We need the lower closure for a soft robot leg, where three vacuum lines enter its bead cells. Datum: the barrel's lower end face, with distances measured down.

- Barrel 25 mm across, bore 10.5. Three cells between radii 6.75 and 11, with 1.5 mm webs and 0.8 mm corners, centred at 60°, 180° and 300° from the x axis.
- A stiff nylon neck, 15 mm across with a 9 mm bore, comes up from below. Its upper end is at 5.5 and carries a flange 22 mm across and 1.5 thick, with nine 2 mm holes at 9 mm radius.
- The neck pushes up with as much as 80 N.
- Each cell needs its own silicone line, 2 mm outside and 1 mm bore, entering from the side. Filter cloth will cover the openings.
- A muscle end 8 mm across passes through the middle.
- A foot begins at 12.
- Vacuum 0.69 bar; no leaks.
- 30 a year.

The lines have to reach the cells in the 5.5 mm above the flange. Under each cell a 2 mm well goes down to 4 mm, and a port meets it from the side at 3 mm, so 1.5 mm of rubber remains between well and flange.

Each port has a seat 6 mm long and 2.3 across, which leaves 0.15 mm a side for adhesive round the line. The line stops on a shoulder, and a 1.3 mm passage goes on to the well, so the line can't block it. A tapered spout, about 3 mm proud, gives the seat its length.

The part is cast in silicone over the neck's flange, and the rubber locks through its holes. The three ports leave along −x, +y and −y, so straight side pins can form them. Tongues 2 mm high close the cells with 0.15 mm for glue. The cap is 8 mm deep and flares to 27 mm.

The model, in FreeCAD:

```python
"""Ankle cap. Cast over the ankle neck's flange; closes the cells from below, and under each lies a well with a port in the side."""

import math
import FreeCAD as App
import Part
from FreeCAD import Vector

ANKLE_CAP_AT = 100
NECK_AT = 108
BARREL_D = 25
NECK_D = 15
ANKLE_LIP_D = 27
ANKLE_ROUND = 1
CELLS, CELL_AT = 3, 60  # the first cell's angle from the leg's outer side
BORE_D, WALL, CELL_CORNER = 10.5, 1.5, 0.8  # the bore clears the muscle at full stroke
TONGUE = 2
TONGUE_LEAD_IN = 0.4
WELL_D = 2
VACUUM_PORT_AT = 103
PORT_WAYS = [(0, 1, 0), (-1, 0, 0), (0, -1, 0)]  # along the mould's axes, for its side pins
SPOUT_D, SPOUT_TIP_D, SPOUT = 5.6, 4.2, 8  # the cone round each vacuum line, from the middle of its well
LINE_SEAT, PASSAGE_D, PORT_LEAD_IN = 6, 1.3, 0.3  # the line stops on a shoulder short of the well
FLANGE_D = 22
FLANGE = 1.5
ANKLE_FLANGE_AT = 105.5
KEY_HOLES, KEY_HOLE_D, KEY_HOLE_R = 9, 2, 9
CAP_BORE_D = 11  # leaves a land on each neck's end for the mould's pin to shut on
GLUE_GAP = 0.15
VACUUM_LINE_D = 2
CELL_INNER_R, CELL_OUTER_R = BORE_D / 2 + WALL, BARREL_D / 2 - WALL
CELL_R = (CELL_INNER_R + CELL_OUTER_R) / 2
CELL_ANGLES = [CELL_AT + 360 / CELLS * k for k in range(CELLS)]


def polar(angle, radius, at):
    """A point on a leg, by angle from its outer side, radius, and distance down it."""
    a = math.radians(angle)
    return Vector(radius * math.cos(a), radius * math.sin(a), -at)


def cell(inset=0.0):
    """The section of one cell, which lies about +x."""
    outer_r, inner_r = CELL_OUTER_R - inset, CELL_INNER_R + inset
    half_wall, corner_r = WALL / 2 + inset, CELL_CORNER - inset
    along = polar(180 / CELLS, 1, 0)
    across = Vector(along.y, -along.x, 0)

    def corner(radius, centre_r):
        """A rounded corner: its end on the wall, its middle, and its end on the arc."""
        offset = half_wall + corner_r
        centre = along * math.sqrt(centre_r**2 - offset**2) + across * offset
        on_wall = centre - across * corner_r
        on_arc = centre * (radius / centre_r)
        way = (on_wall + on_arc) * 0.5 - centre
        return on_wall, centre + way * (corner_r / way.Length), on_arc

    def flip(points):
        return [Vector(p.x, -p.y, 0) for p in points]

    outer = corner(outer_r, outer_r - corner_r)
    inner = corner(inner_r, inner_r + corner_r)
    outer_low, inner_low = flip(outer), flip(inner)
    curves = [
        Part.Arc(outer_low[2], Vector(outer_r, 0, 0), outer[2]),
        Part.Arc(outer[2], outer[1], outer[0]),
        Part.LineSegment(outer[0], inner[0]),
        Part.Arc(inner[0], inner[1], inner[2]),
        Part.Arc(inner[2], Vector(inner_r, 0, 0), inner_low[2]),
        Part.Arc(inner_low[2], inner_low[1], inner_low[0]),
        Part.LineSegment(inner_low[0], outer_low[0]),
        Part.Arc(outer_low[0], outer_low[1], outer_low[2]),
    ]
    return Part.Face(Part.Wire([c.toShape() for c in curves]))


def tongues():
    tongue = cell(GLUE_GAP).extrude(Vector(0, 0, TONGUE))
    top = [e for e in tongue.Edges if e.CenterOfMass.z > TONGUE - 0.01]
    tongue = tongue.makeChamfer(TONGUE_LEAD_IN, top)
    return [tongue.rotated(Vector(0, 0, 0), Vector(0, 0, 1), angle) for angle in CELL_ANGLES]


def flange(z):
    """A neck's flange, from z upward; the cap's rubber runs through its holes."""
    disc = Part.makeCylinder(FLANGE_D / 2, FLANGE, Vector(0, 0, z))
    holes = [Part.makeCylinder(KEY_HOLE_D / 2, FLANGE + 2, polar(360 / KEY_HOLES * k, KEY_HOLE_R, 1 - z))
             for k in range(KEY_HOLES)]
    return disc.cut(holes)


def port_placement(k):
    """At the middle of the kth cell's well, and looking out through its port."""
    way, up = Vector(*PORT_WAYS[k]), Vector(0, 0, 1)
    return App.Placement(polar(CELL_ANGLES[k], CELL_R, VACUUM_PORT_AT - ANKLE_CAP_AT),
                         App.Rotation(up, way.cross(up), way, "ZXY"))


def vacuum_port(length):
    """Along z from the well: a passage, then the seat of the line with room for adhesive, and its lead-in."""
    bore, shoulder = VACUUM_LINE_D / 2 + GLUE_GAP, SPOUT - LINE_SEAT
    passage = Part.makeCylinder(PASSAGE_D / 2, shoulder)
    seat = Part.makeCylinder(bore, LINE_SEAT - PORT_LEAD_IN, Vector(0, 0, shoulder))
    lead_in = Part.makeCone(bore, bore + PORT_LEAD_IN, PORT_LEAD_IN, Vector(0, 0, SPOUT - PORT_LEAD_IN))
    end = Part.makeCylinder(bore + PORT_LEAD_IN, length - SPOUT, Vector(0, 0, SPOUT))
    return passage.multiFuse([seat, lead_in, end]).removeSplitter()


def ankle_cap_blank():
    flare = VACUUM_PORT_AT - ANKLE_CAP_AT
    bottom = ANKLE_CAP_AT - NECK_AT
    lip = Part.makeCylinder(ANKLE_LIP_D / 2, -flare - bottom, Vector(0, 0, bottom))
    lip = lip.makeFillet(ANKLE_ROUND, [e for e in lip.Edges if abs(e.CenterOfMass.z - bottom) < 0.01])
    shoulder = Part.makeCone(ANKLE_LIP_D / 2, BARREL_D / 2, flare, Vector(0, 0, -flare))
    blank = lip.fuse(shoulder).removeSplitter()
    spout = Part.makeCone(SPOUT_D / 2, SPOUT_TIP_D / 2, SPOUT)
    spouts = [spout.transformed(port_placement(k).toMatrix()) for k in range(CELLS)]
    return blank.multiFuse(tongues() + spouts).removeSplitter()


def wells():
    depth = TONGUE + VACUUM_PORT_AT - ANKLE_CAP_AT + WELL_D / 2
    return [Part.makeCylinder(WELL_D / 2, depth, polar(angle, CELL_R, depth - TONGUE)) for angle in CELL_ANGLES]


over = ANKLE_CAP_AT - ANKLE_FLANGE_AT
neck_length = NECK_AT - ANKLE_CAP_AT
part = ankle_cap_blank()
part = part.cut(Part.makeCylinder(CAP_BORE_D / 2, neck_length + TONGUE + 2, Vector(0, 0, -neck_length - 1)))
part = part.cut(flange(over - FLANGE))
part = part.cut(Part.makeCylinder(NECK_D / 2, neck_length, Vector(0, 0, over - neck_length)))
for well in wells():
    part = part.cut(well)
port = vacuum_port(SPOUT + 1)
for k in range(CELLS):
    part = part.cut(port.transformed(port_placement(k).toMatrix()))

result = part.removeSplitter()
Part.show(result)
```
